A small electronics box on a robot's column has to keep out water jets and dust to IP65, and this part seals its 3 mm aluminium lid. The box is 210 x 130 mm with 8 mm corners, and its opening is 194 x 114 mm with 11 mm corners; four M4 screws stand at ±98.5 and ±58.5 mm from the centre. Oil mist and grease are about, the air is at 0 to 55 °C, the lid comes off for service, and 300 are needed a year.

Oil mist rules out natural rubber and EPDM; NBR stands it and covers the temperature range. At 300 a year a flat sheet part can be cut on a knife plotter without paying for a die.

The gasket covers the whole rim, which is 8 mm wide along the sides. The screws stand in the corners, where the opening's larger radius leaves more metal. Each 7 mm hole keeps 2.4 mm of foam towards the outside and 3.2 mm towards the inside, so water that creeps down a screw still has a seal to cross.

Solid sheet of 1 mm would be enough if the lid stayed flat and squeezed it to 0.8 mm all round. It does not, and such a gasket would miss IP65. Solid NBR takes at least 0.8 MPa for that squeeze, or 6.4 N per mm of rim, and the weak point is the lid: it spans 197 mm between screws, and half of it, a beam 65 mm wide and 3 mm thick, would bow 12 mm under that load. At mid-side it would hardly press the rubber.

Thicker, softer rubber needs less force. The gasket is therefore 3 mm soft closed-cell NBR foam, squeezed to 2 mm. At about 0.05 MPa the foam loads the rim with 0.4 N per mm. A 3 mm lid could still bow 0.8 mm under that, most of the 1 mm squeeze, so the lid's designer is asked for a 6 mm lid, which bows 0.1 mm. The same designer is asked for M4 x 16 screws and four steel sleeves, 7 mm across and 2 mm long, which stand in the gasket's screw holes and stop the lid. With the 3 mm lid the box would not be sure of IP65. Such foam often contains PVC, so it is cut with a knife and not by laser. The jet test has to show that it stays tight at mid-side.

The part in CadQuery (millimetres):

```python
"""Converter gasket."""

import cadquery as cq

RDC_L = 210
RDC_W = 130
RDC_WALL = 8

RDC_GASKET = 3  # soft closed-cell NBR foam, drawn before the lid squeezes it to 2
RDC_SLEEVE_D = 7  # steel sleeves round the screws, 2 long, stop the lid
RDC_ROOM = (
    cq.Workplane("XY")
    .rect(RDC_L - 2 * RDC_WALL, RDC_W - 2 * RDC_WALL)
    .extrude(RDC_GASKET)
    .edges("|Z")
    .fillet(11)
)

gasket = (
    cq.Workplane("XY")
    .rect(RDC_L, RDC_W)
    .extrude(RDC_GASKET)
    .edges("|Z")
    .fillet(8)
    .faces(">Z")
    .workplane()
    .rarray(RDC_L - 13, RDC_W - 13, 2, 2)
    .hole(RDC_SLEEVE_D)
    .cut(RDC_ROOM)
)

result = gasket
```
